A tape shear hangs from this bracket, which joins its air cylinder, knife pivot and toggle; it must be light. Datum: x forward from the cylinder face, y across, z up from the floor. The base has a slot at x 0 to 20, floor z 6.5, then a face at z 9 to x 31.5, with M4 screws at (4, ±10) and (25.5, ±15). The cylinder centres by a 21 mm nose at z 34; its M5 screws, on a 34 mm square, end at x 4 and have 9 mm counterbores. Pivot bushes, 15 and 10 mm outside, and an M12 x 1 knob share the axis x 15, z 17, round an 11 mm lever. A 5 mm pin at x 45, z 50 pushes up with 690 N through a 5 mm link. M4 guard screws enter plane y 16 at x 42 and 60.5, z 16, and one enters plane z 10 from below at (36.5, 12.75), through the guard's 1.5 mm tail. A yellow guard round the toggle has M4 screws at z 49.7: at x 37 in planes y ±14, and at y 7.5 in plane x 65. A 1 mm cover plate, 48.7 × 18.7 mm and centred at x 33, lies with its label below z 57. Tape needs z 8 clear. The holder, at z 57, uses M6 (6.5, -11), M5 (5, 10.5), (60, -9.5), M4 (5.5, 0), (60.5, 0). Yearly: 300.

All the toggle's fixed points belong in one piece, so their distances depend on one machine and no joints. I mill it from 7075-T6 and anodise it; steel would weigh 2.8 times as much.

A 15 mm wall takes the cylinder, and a 13 mm thick top arm reaches out to the pin. At the arm's 28 mm waist, 690 N × 18.5 mm gives about 20 MPa. A window 7 mm wide lets the link through.

The two lower cylinder screws point straight at the pivot bore. Tapped stubs 2 mm long, standing inside the cylinder's counterbores, move the threads back and leave about 1 mm of metal before the larger bush's seat; without them the core hole on that side would break into it. Both bush seats are bored in line from one side. A slot 13 mm wide takes the lever.

Ahead of the foot, a lug 6.5 mm thick carries the guard, and a 1.5 mm floor covers the toggle from below. Both have their underside at z 10, over the tape. At the foot the shut lever dips to z 11.4, so its slot has to run on a little way into the floor. I end it at x 35.5: the gap ahead of the base is then 4 mm, too narrow for a fingertip, and the lever clears the floor by 0.3 mm at the slot's rounded corners. For this the floor is thin and meets the foot without a fillet, and I mill that corner from the front. A 2 mm floor with a 6.5 mm fillet, milled from the side, would push the slot on to x 39, and through a hole 7.5 × 13 mm a fingertip could reach the moving lever. At its front end, rebated for the guard, the floor is only 0.7 mm thick, but it carries nothing there.

The part in CadQuery (millimetres):

```python
"""Bracket."""

import cadquery as cq
import math

PITCH = {3: 0.5, 4: 0.7, 5: 0.8, 6: 1.0, 8: 1.25}
MOUTH = 0.2  # chamfer at the mouth of a tapped hole
LEAD_IN = 0.3  # chamfer of bores and pin ends
EDGE = 0.4  # chamfer of edges that a hand meets
AXIS_Z = 34
CYL_BOLTS = 34
CYL_BOSS_D = 21
WIDTH = 45
BASE_T = 9
FOOT_X = 31.5
SLOT_W, SLOT_Z = 20, 6.5
BASE_SCREWS = [(4, -10), (4, 10), (25.5, -15), (25.5, 15)]
BASE_SCREW_L = 16
TOP_Z, WALL_T, TOP_ARM_X, TOP_ARM_W, TOP_ARM_Z, TOP_ARM_R = 57, 15, 65, 28, 44, 4
WAIST_X, WAIST_R = 26.5, 10
STEP_X, STEP_Z, FOOT_Z, STEP_R, TONGUE_CHAMFER, TONGUE_PLAY = 21, 26, 22.5, 0.8, 1, 0.04
RECESS_X, RECESS_L, RECESS_W, RECESS_R = 33, 49, 19, 2.5
RECESS_DEPTH = 1.5
HOLDER_HOLES = [(6.5, -11, 6), (5, 10.5, 5), (60, -9.5, 5), (5.5, 0, 4), (60.5, 0, 4)]  # x, y, thread
HOLDER_DEPTH = 8
WINDOW_X, WINDOW_L, WINDOW_W, WINDOW_R = 47, 20, 7, 2.5  # for the upper link
KNEE_ROOM_X, KNEE_ROOM_Z = 52, 45.5  # rebate under the top arm, where the knee rises at the end of the outward stroke
LEVER_SLOT_X, LEVER_SLOT_L, LEVER_SLOT_W, LEVER_SLOT_Z, LEVER_SLOT_R = 3.5, 32, 13, 27.5, 4.5  # ends 4 mm ahead of the base, to keep fingertips out
FAR_FOOT_Z = 27  # round the far bush the foot has no step
LUG_X, LUG_T, LUG_Z, LUG_TOP, LUG_LEAD_IN = 64.5, 6.5, 10, 19.5, 2.7  # carries the finger guard, and lets the cloth pass under it
LUG_SEAT_X = 41  # behind this the lug has no lead-in, and seats the guard's tail
FLANGE_ROOM_X, FLANGE_ROOM_Z = 60, 10.8  # rebate under floor and lug, where the guard's flange rises
FLOOR_Y, FLOOR_T = -11.5, 1.5  # covers the toggle's room from below, and is thin to pass under the shut lever
STUB_D, STUB_L, CYL_THREAD_DEPTH = 8, 2, 7.3  # tapped stubs in the cylinder's counterbores keep its screws clear of the pivot
GUARD_THREAD_DEPTH = 7.6
DRILL_POINT = 140
PIVOT_X, PIVOT_Z = 15, 17
SHAFT_D = 13
SHAFT_SMALL_D = 8
BUSH_WALL = 1
KNOB_THREAD, KNOB_PITCH = 12, 1  # fine thread M12 x 1
KNOB_TAP_DEPTH, KNOB_CORE_DEPTH = 8.3, 9.9
ANCHOR = (45, 50)
PIN_D = 5
ANCHOR_CBORE_D = 7.5
ANCHOR_CBORE_DEPTH = 2
GUARD_SCREW_X = 37
GUARD_SCREW_Y = 7.5
GUARD_SCREW_Z = 49.7
FINGER_Y = 16
TAIL_SCREW = (36.5, FINGER_Y - LUG_T / 2)
FINGER_SCREWS = [(42, 16), (60.5, 16)]
CYL_SCREWS = [(y * CYL_BOLTS / 2, z * CYL_BOLTS / 2) for z in (1, -1) for y in (-1, 1)]


def round_body(*profile):
    """A solid of revolution about z, from corners (diameter, z)."""
    points = [(d / 2, z) for d, z in profile]
    return cq.Workplane("XZ").polyline(points).close().revolve(360, (0, 0, 0), (0, 1, 0)).val()


def drilled_depth(d, thread):
    """Full-diameter depth of the core hole under a blind thread."""
    return round(thread + 1.5 * PITCH[d] + 0.05, 2)


def tapped_hole(d, thread, flat=False, mouth=MOUTH):
    """A blind tapped hole from z = 0 downward, with its mouth, core hole and drill point."""
    core, depth = d - PITCH[d], drilled_depth(d, thread)
    point = 0 if flat else core / 2 / math.tan(math.radians(DRILL_POINT / 2))
    return round_body((0, 0), (d + 2 * mouth, 0), (d, -mouth), (d, -thread), (core, -thread), (core, -depth), (0, -depth - point))


def reamed_hole(d, length, mouth=LEAD_IN):
    """A through hole from z = 0 downward, with a lead-in at its mouth."""
    return round_body((0, 0), (d + 2 * mouth, 0), (d, -mouth), (d, -length), (0, -length))


def facing(origin, normal):
    return cq.Location(cq.Plane(origin, normal=normal))


def copies(body, places):
    """The body at each of the places."""
    return cq.Compound.makeCompound([body.moved(place) for place in places])


def block(corner, length, width, height):
    """A box from its low corner."""
    return cq.Workplane("XY", origin=corner).box(length, width, height, centered=False)


def rounded_block(x, length, width, radius, bottom, top):
    """A box with rounded upright edges, centred on (x, 0)."""
    return (
        cq.Workplane("XY", origin=(x, 0, bottom))
        .box(length, width, top - bottom, centered=(True, True, False))
        .edges("|Z")
        .fillet(radius)
    )


def top_plate():
    """The top of the bracket: the wall, and the waisted arm that carries the toggle."""
    half_arm, half_wall = TOP_ARM_W / 2, WIDTH / 2
    waist_start = WAIST_X - math.sqrt(WAIST_R**2 - (half_arm + WAIST_R - half_wall) ** 2)
    return (
        cq.Workplane("XY", origin=(0, 0, TOP_ARM_Z))
        .moveTo(TOP_ARM_X, 0)
        .lineTo(TOP_ARM_X, half_arm - TOP_ARM_R)
        .tangentArcPoint((-TOP_ARM_R, TOP_ARM_R))
        .lineTo(WAIST_X, half_arm)
        .tangentArcPoint((waist_start, half_wall), relative=False)
        .lineTo(0, half_wall)
        .lineTo(0, 0)
        .mirrorX()
        .extrude(TOP_Z - TOP_ARM_Z)
    )


def wall_and_foot():
    """The wall and the stepped foot, with the tongue under them."""
    tongue = SLOT_W - TONGUE_PLAY
    return (
        cq.Workplane("XZ")
        .moveTo(0, SLOT_Z)
        .lineTo(tongue - TONGUE_CHAMFER, SLOT_Z)
        .lineTo(tongue, SLOT_Z + TONGUE_CHAMFER)
        .lineTo(tongue, BASE_T)
        .lineTo(FOOT_X, BASE_T)
        .lineTo(FOOT_X, FOOT_Z - STEP_R)
        .tangentArcPoint((-STEP_R, STEP_R))
        .lineTo(STEP_X, FOOT_Z)
        .lineTo(STEP_X, STEP_Z - STEP_R)
        .tangentArcPoint((-STEP_R, STEP_R))
        .lineTo(WALL_T, STEP_Z)
        .lineTo(WALL_T, TOP_ARM_Z)
        .lineTo(0, TOP_ARM_Z)
        .close()
        .extrude(WIDTH / 2, both=True)
    )


def floor_outline():
    """The floor in x and z; it meets the foot without a fillet, which would stand in the lever's way."""
    top = LUG_Z + FLOOR_T
    return [(STEP_X, LUG_Z), (LUG_X, LUG_Z), (LUG_X, top), (FOOT_X, top), (FOOT_X, LUG_TOP), (STEP_X, LUG_TOP)]


def seat_z(x):
    """The height at which the bracket stands on the base."""
    return SLOT_Z if x < SLOT_W else BASE_T


def base_thread_depth(x):
    return BASE_SCREW_L + 1.3 - seat_z(x)


def guard_screw_places(y, x):
    return [facing((GUARD_SCREW_X, -y, GUARD_SCREW_Z), (0, -1, 0)), facing((GUARD_SCREW_X, y, GUARD_SCREW_Z), (0, 1, 0)),
            facing((x, GUARD_SCREW_Y, GUARD_SCREW_Z), (1, 0, 0))]


side, cheek = WIDTH / 2, TOP_ARM_W / 2

# Wall, foot and top arm
bracket = (
    wall_and_foot()
    .union(top_plate())
    .union(block((WALL_T, 0, PIVOT_Z), FOOT_X - WALL_T, side, FAR_FOOT_Z - PIVOT_Z))
    .edges("<Y or >Y or >Z")
    .chamfer(EDGE)
)

# Lug and floor
lug_in = FINGER_Y - LUG_T
lug = (
    cq.Workplane("YZ", origin=(FOOT_X, 0, 0))
    .polyline([(lug_in, LUG_Z), (FINGER_Y - LUG_LEAD_IN, LUG_Z), (FINGER_Y, LUG_Z + LUG_LEAD_IN), (FINGER_Y, LUG_TOP), (lug_in, LUG_TOP)])
    .close()
    .extrude(LUG_X - FOOT_X)
)
floor = cq.Workplane("XZ", origin=(0, lug_in, 0)).polyline(floor_outline()).close().extrude(lug_in - FLOOR_Y)
bracket = (
    bracket.union(lug)
    .union(block((FOOT_X, lug_in, LUG_Z), LUG_SEAT_X - FOOT_X, LUG_T, LUG_TOP - LUG_Z))
    .union(floor)
)

# Recess, window, rebates and lever slot
bracket = (
    bracket.cut(rounded_block(RECESS_X, RECESS_L, RECESS_W, RECESS_R, TOP_Z - RECESS_DEPTH, TOP_Z))
    .cut(rounded_block(WINDOW_X, WINDOW_L, WINDOW_W, WINDOW_R, TOP_ARM_Z, TOP_Z))
    .cut(block((KNEE_ROOM_X, -side, TOP_ARM_Z), TOP_ARM_X - KNEE_ROOM_X, WIDTH, KNEE_ROOM_Z - TOP_ARM_Z))
    .cut(block((FLANGE_ROOM_X, -side, LUG_Z), LUG_X - FLANGE_ROOM_X, WIDTH, FLANGE_ROOM_Z - LUG_Z))
    .cut(rounded_block(LEVER_SLOT_X + LEVER_SLOT_L / 2, LEVER_SLOT_L, LEVER_SLOT_W, LEVER_SLOT_R, 0, LEVER_SLOT_Z))
)

# centres the cylinder and lets the rod through
bracket = bracket.cut(reamed_hole(CYL_BOSS_D, WALL_T).moved(facing((0, 0, AXIS_Z), (-1, 0, 0))))
stubs = cq.Workplane("YZ", origin=(-STUB_L, 0, AXIS_Z)).pushPoints(CYL_SCREWS).circle(STUB_D / 2).extrude(STUB_L)
stub_places = [facing((-STUB_L, y, AXIS_Z + z), (-1, 0, 0)) for y, z in CYL_SCREWS]
bracket = bracket.union(stubs).cut(copies(tapped_hole(5, CYL_THREAD_DEPTH, flat=True), stub_places))

# both bush seats, in line, and M12 x 1 for the knob
bracket = (
    bracket.cut(reamed_hole(SHAFT_D + 2 * BUSH_WALL, side).moved(facing((PIVOT_X, side, PIVOT_Z), (0, 1, 0))))
    .cut(reamed_hole(KNOB_THREAD, KNOB_TAP_DEPTH, EDGE).moved(facing((PIVOT_X, -side, PIVOT_Z), (0, -1, 0))))
    .copyWorkplane(cq.Workplane("XZ", origin=(0, -side, 0)))
    .pushPoints([(PIVOT_X, PIVOT_Z)])
    .hole(SHAFT_SMALL_D + 2 * BUSH_WALL, WIDTH)
    .copyWorkplane(cq.Workplane("XZ", origin=(0, -side, 0)))
    .pushPoints([(PIVOT_X, PIVOT_Z)])
    .hole(KNOB_THREAD - KNOB_PITCH, KNOB_CORE_DEPTH)
)

# Anchor pin
bracket = (
    bracket.copyWorkplane(cq.Workplane("XZ", origin=(0, -cheek, 0)))
    .pushPoints([ANCHOR])
    .cboreHole(PIN_D, ANCHOR_CBORE_D, ANCHOR_CBORE_DEPTH, TOP_ARM_W)
    .cut(reamed_hole(PIN_D, 1).moved(facing((ANCHOR[0], ANCHOR_CBORE_DEPTH - cheek, ANCHOR[1]), (0, -1, 0))))
)

# Screw holes
for x, y, d in HOLDER_HOLES:
    bracket = bracket.cut(tapped_hole(d, HOLDER_DEPTH, mouth=EDGE).moved(facing((x, y, TOP_Z), (0, 0, 1))))
bracket = (
    bracket.cut(copies(tapped_hole(4, GUARD_THREAD_DEPTH), guard_screw_places(cheek, TOP_ARM_X)))
    .cut(copies(reamed_hole(4, LUG_T, MOUTH), [facing((x, FINGER_Y, z), (0, 1, 0)) for x, z in FINGER_SCREWS]))
    .cut(reamed_hole(4, LUG_TOP - LUG_Z, MOUTH).moved(facing((*TAIL_SCREW, LUG_Z), (0, 0, -1))))
)
for x, y in BASE_SCREWS:
    bracket = bracket.cut(tapped_hole(4, base_thread_depth(x)).moved(facing((x, y, seat_z(x)), (0, 0, -1))))

result = bracket
```
